A toy robot's foot gearbox needs its closing half, on the +x side of the split x = 0, to hold the free ends of three 2 mm gear pins and a turning 2.5 mm axle. With y forwards and z from the floor, the axle is at (−22, 10) and the pins at (−14.05, 14.2), (−5.5, 17) and (−5.5, 26.5); all gears end at x 6.55, the pins start at x −7.1 and are 15.5 to 16.5 mm long, and a wheel begins at x 11. A motor 20 mm across, 15 mm over its flats, stands above the last pin from z 40 to 65. Its solder tags rise to z 69, and its two 0.8 mm leads run forwards through (5, 68.9), where the halves must pinch them so that the knee doesn't bend them at the tags. The other half brings screws at (6.6, 9.9), (−27.4, 22.7) and (−19.3, 50.2), and the shin has 4.2 mm sockets at (0, 10.5) and (−17, 25) from x 9.3; the axle sees 74 mN·m at most, and 200,000 are needed a year.

All gears end in one plane, so four equal bosses at x 6.7 leave each of them 0.15 mm of room on this side.

The pins' length varies by a millimetre. Their holes therefore end at x 9.6: the longest pin still closes, and the shortest, which reaches x 8.4, is held over 1.7 mm. That is deeper than the lid's outer face at 9.2 mm, so 5 mm pads stand out to x 10.5 over the holes. The axle's pad ends there too, 0.5 mm from the wheel.

Acetal serves as bearing for the steel axle, whose bore is 2.65 mm at its outer end. The lid is injection moulded with a straight pull and 1.5 mm walls, and its ribs cradle the motor from this side. A finger above the motor has a notch 0.3 mm deep at the split; with its twin on the other half it pinches the 0.8 mm leads to 0.6 mm.

Three 6.8 mm posts take the screws' threads, and their spigots centre the other half, which keeps the two axle bores in line. Two 4 mm pegs locate the box in the shin.

CAD program (build123d, mm):

```python
"""Gear case lid."""

import math
from collections import namedtuple
from functools import cache
from build123d import *

RIB = 1.4
DRAFT = 1
CORE_DRAFT = 0.7
DEEP = 36                                     # past every wall: bosses and ribs end where they meet it
Screw = namedtuple("Screw", "d length head head_height pilot clear well post")
SMALL = Screw(2, 6, 3.8, 1.6, 1.55, 2.3, 4.3, 4.4)
SPIGOT, SEAT = 0.8, 2.2                       # a post's spigot past the seam; a screw head above the seam
JOURNAL = 6.8                                 # diameter of the lid's screw posts
PIN_D = 2
DOME = "dome"
CUT = Mode.SUBTRACT
X = Vector(1, 0, 0)
Z = Vector(0, 0, 1)


def tan(degrees):
    return math.tan(math.radians(degrees))


def polar(at, radius, degrees):
    return at[0] + radius * math.cos(math.radians(degrees)), at[1] + radius * math.sin(math.radians(degrees))


def turned(points, degrees, about=(0, 0)):
    """Points (a, b, ...) turned about a point."""
    c, s = math.cos(math.radians(degrees)), math.sin(math.radians(degrees))
    return [(about[0] + (a - about[0]) * c - (b - about[1]) * s, about[1] + (a - about[0]) * s + (b - about[1]) * c, *rest) for a, b, *rest in points]


def moved(points, by):
    return [(a + by[0], b + by[1], *rest) for a, b, *rest in points]


def rect(a0, a1, b0, b1, radius=0):
    return [(a0, b0, radius), (a1, b0, radius), (a1, b1, radius), (a0, b1, radius)]


def spot(pull, a, b, h):
    return Vector(pull.X * h, a, b) if pull.X else Vector(a, pull.Y * h, b) if pull.Y else Vector(a, b, pull.Z * h)


def lathe(pull, at, profile):
    """A body of revolution from its profile, (radius, h). A third entry ends an arc: a point on it, or DOME for a sphere's cap."""
    point, edges = lambda r, h, *_: spot(pull, at[0] + r, at[1], h), []
    for p, q in zip(profile, profile[1:] + profile[:1]):
        if len(q) == 2:
            edges.append(Edge.make_line(point(*p), point(*q)))
        elif q[2] is DOME:
            pole, rim = sorted((p, q), key=lambda end: end[0])
            edges.append(Edge.make_tangent_arc(point(*pole), spot(pull, 1, 0, 0), point(*rim)))
        else:
            edges.append(Edge.make_three_point_arc(point(*p), point(*q[2]), point(*q)))
    return Solid.revolve(Face(Wire(edges)), 360, Axis(spot(pull, *at, 0), pull))


def peg(pull, at, d, h0, h1, draft=DRAFT, lead=0):
    """A pin or bore, d across at h0, that narrows toward h1 by its draft and ends in a lead-in chamfer."""
    end, way = d / 2 - abs(h1 - h0) * tan(draft), math.copysign(1, h1 - h0)
    tip = [(end, h1 - way * lead), (end - lead, h1)] if lead else [(end, h1)]
    return lathe(pull, at, [(0, h0), (d / 2, h0), *tip, (0, h1)])


def contour(pull, corners, h, inset=0):
    """A closed outline of corners (a, b, radius), set in by inset."""
    points = [Vector(*c[:2]) for c in corners]
    hand = math.copysign(1, sum(p.cross(q).Z for p, q in zip(points, points[1:] + points[:1])))
    place, ends = lambda v: spot(pull, v.X, v.Y, h), []
    for k, corner in enumerate(corners):
        u, v = (points[k] - points[k - 1]).normalized(), (points[(k + 1) % len(points)] - points[k]).normalized()
        tip = points[k] + Z.cross(u + v) * (hand * inset / (1 + u.dot(v)))
        radius = corner[2] if len(corner) > 2 else 0
        radius = radius and max(radius - inset * hand * math.copysign(1, u.cross(v).Z), 0.1)
        half = math.acos(u.dot(v)) / 2
        leg = radius * math.tan(half)
        ends.append((tip - u * leg, tip + (v - u).normalized() * radius * (1 / math.cos(half) - 1), tip + v * leg, radius))
    edges = []
    for (start, middle, end, radius), following in zip(ends, ends[1:] + ends[:1]):
        if radius:
            edges.append(Edge.make_three_point_arc(place(start), place(middle), place(end)))
        if (following[0] - end).length > 1e-6:
            edges.append(Edge.make_line(place(end), place(following[0])))
    return Wire(edges)


def prism(pull, corners, h0, h1, draft=DRAFT, inset=0):
    """A rib, pad or window with that outline at h0, narrowing toward h1 by its draft."""
    return Solid.make_loft([contour(pull, corners, h0, inset), contour(pull, corners, h1, inset + abs(h1 - h0) * tan(draft))], ruled=True)


def boss(pull, at, d, h0=0, toward=None):
    """A boss from the wall; with toward (degrees) it is webbed to the side wall that lies that way."""
    if toward is None:
        return peg(pull, at, d, h0, DEEP, -CORE_DRAFT)
    return rib(pull, moved(turned([(-d / 2, -d / 2, d / 2), (d / 2 + 4, -d / 2), (d / 2 + 4, d / 2), (-d / 2, d / 2, d / 2)], toward), at), h0)


def post(pull, at, screw, h0=0, d=None, toward=None, depth=DEEP + 1):
    """The boss that a screw cuts its thread in."""
    return boss(pull, at, d or screw.post, h0, toward) - peg(pull, at, screw.pilot, h0, min(h0 + depth, DEEP + 1), 0.6)


def spigot(pull, at, screw):
    """The post's end, which centres it in the other half."""
    bore = screw.pilot / 2
    return lathe(pull, at, [(bore, 0), (bore + 1.1, 0), (bore + 1, -SPIGOT), (bore + 0.1, -SPIGOT)])


def well_boss(pull, at, screw, h0=0, toward=None):
    return boss(pull, at, screw.well + 2.5, h0, toward)


def well(pull, at, screw, seat=SEAT, centred_by_spigot=True):
    """The screw's well and clearance hole."""
    r, socket, clear = screw.well / 2, screw.pilot / 2 + 1.2, screw.clear / 2
    below = [(socket + 0.05, -1), (socket - 0.05, SPIGOT + 0.05), (clear, SPIGOT + 0.05)] if centred_by_spigot else [(clear, -1)]
    return lathe(pull, at, [(0, -1), *below, (clear, seat), (r, seat), (r + (DEEP - seat) * tan(CORE_DRAFT), DEEP), (0, DEEP)])


def rib(pull, corners, h0=0):
    """A rib from the wall, with that outline at its free edge."""
    return prism(pull, corners, h0, DEEP, -CORE_DRAFT)


def bore(axis, at, d, s0, s1):
    """A round seat across the seam, from s0 to s1 along its axis."""
    return Solid.make_cylinder(d / 2, s1 - s0, Plane(Vector(at) + axis * s0, z_dir=axis))


MODULE = 0.5
PINION_TEETH = 10
SECOND_TEETH = 28
THIRD_TEETH = 26
AXLE_TEETH = 26
WHEEL_D = 20
AXLE = (-22, WHEEL_D / 2)
AXLE_D = 2.5
COLLAR_X = 0.9
THIRD_WAY, SECOND_WAY, CROWN_WAY = 28, 18, 90  # each gear from the one it drives, degrees above forward
THIRD = polar(AXLE, MODULE * (AXLE_TEETH + PINION_TEETH) / 2, THIRD_WAY)
SECOND = polar(THIRD, MODULE * (THIRD_TEETH + PINION_TEETH) / 2, SECOND_WAY)
CROWN = polar(SECOND, MODULE * (SECOND_TEETH + PINION_TEETH) / 2, CROWN_WAY)
STEP = 2.4
STACK = 6.7
GEAR_HUB = 3.9
SECOND_X = -1.2
END_PLAY = 0.15
THIRD_X = SECOND_X + STEP
CROWN_BACK = -4.2
MOTOR_Z = CROWN[1] + 13.5
MOTOR_CAN = 20
MOTOR_LENGTH = 25
MOTOR_NOSE = (6, 1.6)
MOTOR_TAIL = (10, 2)
MOTOR_TAG = 7.5
MOTOR_TOP = MOTOR_Z + MOTOR_LENGTH
CASE_HALF, CASE_WALL, CASE_PAD = 9.2, 1.5, 10.5
PIN_ROOM = (-7.1, 9.6)
CASE = [(-30.9, 1.1, 8.9), (-16.5, 1.1, 6), (-8, 6.5, 3), (10, 6.5, 3.4), (10, 17, 4), (6.3, 24, 4), (6.3, 66.7, 2), (-17.3, 66.7, 2), (-17.3, 56, 2), (-22.7, 52, 3.4), (-22.7, 36, 4), (-30.9, 24, 4)]
CASE_SCREWS, CASE_PEGS, CASE_PEG = [(6.6, 9.9), (-27.4, 22.7), (-19.3, 50.2)], [(0, 10.5), (-17, 25)], 4
LEAD_GAP = 0.6
LEAD_CLAMP = (5, MOTOR_TOP + 3.9)


@cache
def gear_case(side):
    pull, floor = X * side, CASE_HALF - CASE_WALL
    front, back = CROWN[0] + MOTOR_CAN / 2 + 0.2, CROWN[0] - MOTOR_CAN / 2 - 0.2
    bosses = dict.fromkeys((AXLE, THIRD, SECOND, CROWN), (5.4, STACK))  # each up to its gear: diameter, and from the seam
    if side < 0:
        bosses |= {AXLE: (4.8, 0), THIRD: (4.8, 2 * END_PLAY - SECOND_X), SECOND: (GEAR_HUB, END_PLAY - SECOND_X), CROWN: (4.8, END_PLAY - CROWN_BACK)}
    with BuildPart() as hollow:
        add(prism(pull, CASE, 0, floor, inset=CASE_WALL))
        add([rib(pull, rect(-27, front + 1, MOTOR_Z - CASE_WALL, MOTOR_Z - 0.1)), rib(pull, rect(back - RIB, back - 0.1, MOTOR_Z - 1, 56))], mode=CUT)  # motor cradle
        add([peg(pull, at, d, reach, CASE_HALF, -CORE_DRAFT) for at, (d, reach) in bosses.items()], mode=CUT)
        add([post(pull, at, SMALL, d=JOURNAL) if side > 0 else well_boss(pull, at, SMALL) for at in CASE_SCREWS], mode=CUT)
    with BuildPart() as case:
        add(prism(pull, CASE, 0, CASE_HALF))
        add([peg(pull, at, CASE_PEG, CASE_HALF, CASE_HALF + 3.5, lead=0.4) for at in CASE_PEGS])
        add([peg(pull, at, 5, CASE_HALF, CASE_PAD) for at in (bosses if side > 0 else [AXLE])])
        add(prism(pull, rect(LEAD_CLAMP[0] - 1, LEAD_CLAMP[0] + 1, MOTOR_TOP, LEAD_CLAMP[1] + 2.6), 0, 3.3))
        add(prism(pull, rect(LEAD_CLAMP[0] - 2, LEAD_CLAMP[0] + 2, LEAD_CLAMP[1] - 1.6, LEAD_CLAMP[1] + 1.6), -1, LEAD_GAP / 2, 10), mode=CUT)
        add(hollow.part, mode=CUT)
        if side > 0:
            add([spigot(pull, at, SMALL) for at in CASE_SCREWS])
        else:
            add([well(pull, at, SMALL) for at in CASE_SCREWS], mode=CUT)
            add(peg(pull, AXLE, 4.8, 0, END_PLAY - COLLAR_X))
            saddle = [(-2.2, -2.1, 2), (0.5, -2.1), (0.5, 2.1), (-2.2, 2.1, 2)]
            add(prism(pull, moved(turned(saddle, SECOND_WAY), THIRD), 2 * END_PLAY - SECOND_X, END_PLAY - THIRD_X, CORE_DRAFT))  # up to the third gear, past the second
        add([peg(pull, at, PIN_D + 0.05, -2, abs(PIN_ROOM[side > 0]), 0) for at in (THIRD, SECOND, CROWN)], mode=CUT)
        add(peg(pull, AXLE, AXLE_D + 0.15, CASE_PAD, -2, -0.55), mode=CUT)
        add(bore(Z, (0, CROWN[0], MOTOR_Z), MOTOR_NOSE[0] + 0.1, -2, 0.5), mode=CUT)
        add(bore(Z, (0, CROWN[0], MOTOR_TOP), MOTOR_TAIL[0] + 0.2, -0.5, 3), mode=CUT)
        add(prism(pull, rect(CROWN[0] - MOTOR_TAG - 1.6, CROWN[0] + MOTOR_TAG + 1.6, MOTOR_TOP - 1, MOTOR_TOP + 3), -1, 1.4, 5), mode=CUT)  # for the tags
    return case.part


result = gear_case(1)
```
